- A pipette unit plugs into a robot's head by a round spigot. Two of these pins, 15 mm to either side of its axis, stop it turning. 400 a year.
- Datum: the head frame's underside, on the pin's axis.
- Frame: aluminium, 14 mm thick above the datum. A latch slides on its top.
- Unit's lid: aluminium, from 25 to 29 mm below the datum, with a 5.1 mm hole for the pin. A moving bar lies right against its underside.
- The unit's neck comes within 3.5 mm of the pin's axis.
- The user offers the unit up by hand, up to 5° askew, and may lean on the pin's free end with 10 N.
- The outermost pipette cone, 31.5 mm from the spigot's axis, may stray 0.65 mm at most.
- The head is wiped with 70% ethanol.

Turned from stainless 303 and passivated, the pin stands ethanol and the rubbing of the lid. Its body is 5 mm across, 0.1 mm less than the lid's hole. The unit can then turn by 0.05 / 15 rad, which moves the outermost cone by 0.1 mm of the 0.65 mm allowed. The body also passes the neck with 1 mm to spare.

At 5° askew the hole is 15 × sin 5° = 1.3 mm off. The pin ends in a cone that narrows to 2.2 mm over its last 2 mm, so it still enters with up to 1.45 mm of error.

It reaches 28.8 mm down, 0.2 mm short of the lid's underside, and cannot touch the moving bar.

The upper end is a 4.03 mm seat, pressed into a 4 mm hole up to a shoulder that sets this reach. The seat is 10 mm long and stays 4 mm below the latch. A 10 N push on the tip bends it with 10 × 28.8 / (π × 4.03³ / 32) = 45 MPa.

CAD program (CadQuery, mm):

```python
"""Key pin. Pressed in up to its shoulder; its point finds the lid's hole when the module is offered 5 degrees askew."""

import cadquery as cq

KEY_D = 5
KEY_L = 28.8
KEY_NOSE = 2
KEY_HOLE = 4
KEY_SEAT = 10


def turned(*corners):
    """A body of revolution about z, from corners (diameter, z)."""
    return (
        cq.Workplane("XZ")
        .polyline([(d / 2, z) for d, z in corners])
        .close()
        .revolve(360, (0, 0), (0, 1))
    )


seat = KEY_HOLE + 0.03

result = turned(
    (0, -KEY_L),
    (2.2, -KEY_L),
    (KEY_D, KEY_NOSE - KEY_L),
    (KEY_D, 0),
    (seat, 0),
    (seat, KEY_SEAT - 0.8),
    (seat - 0.6, KEY_SEAT),
    (0, KEY_SEAT),
)
```
